The body of an IP65 servo motor grips a steel stator 165 mm across, which lies 72 to 222 mm behind the body's front face, against 52 N·m at 100 °C, and sheds about 350 W without a fan; the stator's bottom nose is 13.6 mm wide and reaches radius 85, and its rear winding head reaches radius 83. End covers 260 mm apart have 176 mm spigots, 8 mm long, and four M8 screws each at ±58 across and ±79 mm up, while a cable elbow on top, centred 236.5 mm back, needs a 26.8 mm opening and four M3 threads on a 31.75 mm square. It also takes M8 lifting eyes 82.5 mm off centre, 58 mm back on one side and 148 on the other, a plate with two 2 mm rivets 70 mm apart, an M6 earth screw inside the front, and past the stator a 4 mm earth lead and two 1.6 mm brake leads, within 192 mm width, 3,000 times a year.

Heat, a long parallel bore and leads that pass the stator all suit one constant section, so I extrude it in 6063 and machine the ends. The die forms fins on all four sides, a 14 mm channel above for the leads and the same below for the stator's nose.

The stator seat is bored to 165 mm from the rear and ends at a 1 mm shoulder, which sets the stator's position. The sheets are 0.25 mm larger and are shrunk in; about 0.1 mm of grip remains at 100 °C. Behind the seat the bore opens to 170 mm, to clear the winding head.

Both ends have 176 mm registers, 9 mm deep, so that the covers seat on their faces. Recessed corners give the lifting eyes a flat shelf below the top. An extruded bead inside is cut away except for 12 mm near the front, which becomes the boss of the earth screw.

CAD program (CadQuery, mm):

```python
"""Housing; its z counts from its front face to the rear, and y is up.

The constants in _AT count from the motor's mounting face, which lies FLANGE_T ahead of the housing.
"""

from math import cos, radians, sin, tan
import cadquery as cq

FRAME = 192
AXIS_HEIGHT = FRAME / 2
PITCH = {3: 0.5, 4: 0.7, 5: 0.8, 6: 1, 8: 1.25, 10: 1.5, 20: 1.5}  # M20 is a fine thread
TAP_DRILL = {3: 2.5, 4: 3.3, 5: 4.2, 6: 5, 8: 6.8, 10: 8.5, 20: 18.5}
DRILL_ANGLE = 140
SPIGOT_D = 176
SPIGOT_L = 8
TIE_X, TIE_Y = 58, 79  # the M8 screws of the end covers
FLANGE_T = 18
HOUSING_L = 260
PANEL_HALF, FIN_ROOT, SHELF = 35.5, 87.5, 64
FINS = [(PANEL_HALF, AXIS_HEIGHT, 0.6), (PANEL_HALF, 91.5, 1.5), (40.5, 91.5, 1.5), (40.5, AXIS_HEIGHT, 0.8), (46, AXIS_HEIGHT, 0.8),
        (46.3, FIN_ROOT, 2.5), (51.7, FIN_ROOT, 2.5), (52, AXIS_HEIGHT, 1.3), (55, AXIS_HEIGHT, 1.3),
        (55.3, FIN_ROOT, 2.5), (60.7, FIN_ROOT, 2.5), (61, AXIS_HEIGHT, 1.3), (SHELF, AXIS_HEIGHT, 1.3), (65, 72, 6)]  # an eighth of the section
RAW_BORE, RELIEF_D = 163, 170  # as extruded, and round the rear winding head
CHANNEL_W, CHANNEL_R = 14, 87.5  # the upper channel takes the leads, the lower one the stator's nose
EARTH_R, EARTH_ANGLE, EARTH_BOSS_W = 75, 123, 13  # a bead of the extrusion, left standing as the boss of the earth screw
EARTH_AT, EARTH_BOSS_L = 32, 12  # its face is milled and stays bare
TIE_THREAD = 20
EYE_X = 82.5
EYE_AT = 76
SPARE_EYE_AT = 166
EYE_SEAT_D, EYE_THREAD = 21, 15
PLATE_AT = 66.5
PLATE_X = 6.5
RIVET_PITCH = 70
RIVET_D = 2
RIVET_HOLE_DEPTH = 5.5
STATOR_D = 165
STATOR_AT = 90
SHEET_T = 0.5
SHEETS = 300
STACK = SHEET_T * SHEETS
ELBOW_AT = 254.5
ELBOW_PITCH = 31.75
LEAD_OPENING = 26.8


def outline(corners):
    """A closed wire through corners, each (u, v, radius)."""
    points, runs = [cq.Vector(u, v) for u, v, _ in corners], []
    for k, (_, _, radius) in enumerate(corners):
        back = (points[k - 1] - points[k]).normalized()
        on = (points[(k + 1) % len(points)] - points[k]).normalized()
        reach = radius / tan(back.getAngle(on) / 2)
        runs.append((points[k] + back * reach, points[k] + on * reach))
    wire = cq.Workplane("XY").moveTo(runs[-1][1].x, runs[-1][1].y)
    for start, end in runs:
        wire = wire.lineTo(start.x, start.y).tangentArcPoint((end.x, end.y), relative=False)
    return wire.close()


def revolved(corners):
    """A solid turned about the z axis from its half section, given as (r, z)."""
    return cq.Workplane("XZ").polyline(corners).close().revolve(360, (0, 0, 0), (0, 1, 0))


def polar(r, angle):
    return r * cos(radians(angle)), r * sin(radians(angle))


def corners_of(x, y):
    return [(x, y), (-x, y), (-x, -y), (x, -y)]


def slope(angle):
    return tan(radians(angle))


def drilled_depth(d, thread):
    return thread + 2 * PITCH[d]


def point_of(d):
    return d / 2 / slope(DRILL_ANGLE / 2)


def tapped(d, thread):
    """A countersunk tapped hole that goes down from z = 0 and ends in the drill's point."""
    core, depth, sink = TAP_DRILL[d] / 2, drilled_depth(d, thread), d / 2 + 0.3
    return revolved([(0, 3), (sink, 3), (sink, 0), (d / 2, -0.3), (d / 2, -thread), (core, -thread), (core, -depth), (0, -depth - point_of(2 * core))]).val()


def facing_front(z):
    return cq.Workplane(cq.Plane(origin=(0, 0, z), xDir=(1, 0, 0), normal=(0, 0, -1)))


def facing_up(y):
    """A workplane at height y whose points are (z, x)."""
    return cq.Workplane("ZX", origin=(0, y, 0))


SEAT_FROM = STATOR_AT - FLANGE_T
SEAT_TO = SEAT_FROM + STACK + 2
EARTH_FROM, EARTH_TO, BEAD_CUT_D = EARTH_AT - FLANGE_T, EARTH_AT - FLANGE_T + EARTH_BOSS_L, RAW_BORE - 0.4
REGISTER_DEPTH, LEAD_IN, SEAT_LEAD_IN = SPIGOT_L + 1, 0.8, 1.5
HOUSING_FRONT = [(SPIGOT_D / 2 + LEAD_IN, 0), (SPIGOT_D / 2, LEAD_IN), (SPIGOT_D / 2, REGISTER_DEPTH)]
HOUSING_REAR = [(SPIGOT_D / 2 + LEAD_IN, HOUSING_L), (SPIGOT_D / 2, HOUSING_L - LEAD_IN), (SPIGOT_D / 2, HOUSING_L - REGISTER_DEPTH), (RELIEF_D / 2, HOUSING_L - REGISTER_DEPTH),
                (RELIEF_D / 2, SEAT_TO), (STATOR_D / 2 + SEAT_LEAD_IN, SEAT_TO), (STATOR_D / 2, SEAT_TO - SEAT_LEAD_IN), (STATOR_D / 2, SEAT_FROM)]
ELBOW_SCREWS = corners_of(ELBOW_PITCH / 2, ELBOW_PITCH / 2)
EYE_HOLES = [(EYE_AT - FLANGE_T, -EYE_X), (SPARE_EYE_AT - FLANGE_T, EYE_X)]
RIVET_HOLES = [(PLATE_AT - FLANGE_T + side * RIVET_PITCH / 2, PLATE_X) for side in (-1, 1)]
ELBOW_HOLES = [(ELBOW_AT - FLANGE_T + z, x) for z, x in ELBOW_SCREWS]
ELBOW_THREAD, EARTH_THREAD = 6, EARTH_BOSS_L + 2

# the extrusion
quarter = FINS + [(v, u, r) for u, v, r in reversed(FINS)]
turned = [(u * c + v * s, v * c - u * s, r) for c, s in ((1, 0), (0, 1), (-1, 0), (0, -1)) for u, v, r in quarter]
bead = cq.Workplane("XY").center(EARTH_R + 10, 0).slot2D(20 + EARTH_BOSS_W, EARTH_BOSS_W).extrude(HOUSING_L)
bore = (
    cq.Workplane("XY")
    .circle(RAW_BORE / 2)
    .extrude(HOUSING_L)
    .cut(bead)
    .edges("|Z")
    .edges(">X")
    .fillet(2)
    .rotate((0, 0, 0), (0, 0, 1), EARTH_ANGLE)
)
channel = cq.Workplane("XY").rect(CHANNEL_W, 2 * CHANNEL_R).extrude(HOUSING_L).edges("|Z").fillet(2)
housing = outline(turned[::-1]).extrude(HOUSING_L).cut(bore).cut(channel)

# turning
housing = housing.cut(revolved([*HOUSING_FRONT, (0, REGISTER_DEPTH), (0, 0)]))
housing = housing.cut(revolved([*HOUSING_REAR, (0, SEAT_FROM), (0, HOUSING_L)]))
for start, end in ((0, EARTH_FROM), (EARTH_TO, HOUSING_L)):
    housing = housing.cut(cq.Workplane("XY", origin=(0, 0, start)).circle(BEAD_CUT_D / 2).extrude(end - start))

# drilling
tie_hole, eye_hole, elbow_hole = tapped(8, TIE_THREAD), tapped(8, EYE_THREAD), tapped(3, ELBOW_THREAD)
earth_hole = tapped(6, EARTH_THREAD)
housing = (
    housing.copyWorkplane(facing_front(EARTH_FROM))
    .pushPoints([polar(EARTH_R, -EARTH_ANGLE)])
    .cutEach(lambda loc: earth_hole.moved(loc), True)
)
for face in (facing_front(0), cq.Workplane("XY", origin=(0, 0, HOUSING_L))):
    housing = (
        housing.copyWorkplane(face)
        .pushPoints(corners_of(TIE_X, TIE_Y))
        .cutEach(lambda loc: tie_hole.moved(loc), True)
    )
housing = (
    housing.cut(facing_up(SHELF).pushPoints(EYE_HOLES).circle(EYE_SEAT_D / 2).extrude(10))
    .copyWorkplane(facing_up(SHELF))
    .pushPoints(EYE_HOLES)
    .cutEach(lambda loc: eye_hole.moved(loc), True)
)
housing = (
    housing.copyWorkplane(facing_up(AXIS_HEIGHT))
    .pushPoints([(ELBOW_AT - FLANGE_T, 0)])
    .cskHole(LEAD_OPENING, LEAD_OPENING + 0.8, 90, depth=20)
    .copyWorkplane(facing_up(AXIS_HEIGHT))
    .pushPoints(ELBOW_HOLES)
    .cutEach(lambda loc: elbow_hole.moved(loc), True)
    .copyWorkplane(facing_up(AXIS_HEIGHT))
    .pushPoints(RIVET_HOLES)
    .hole(RIVET_D, RIVET_HOLE_DEPTH)
)

result = housing
```
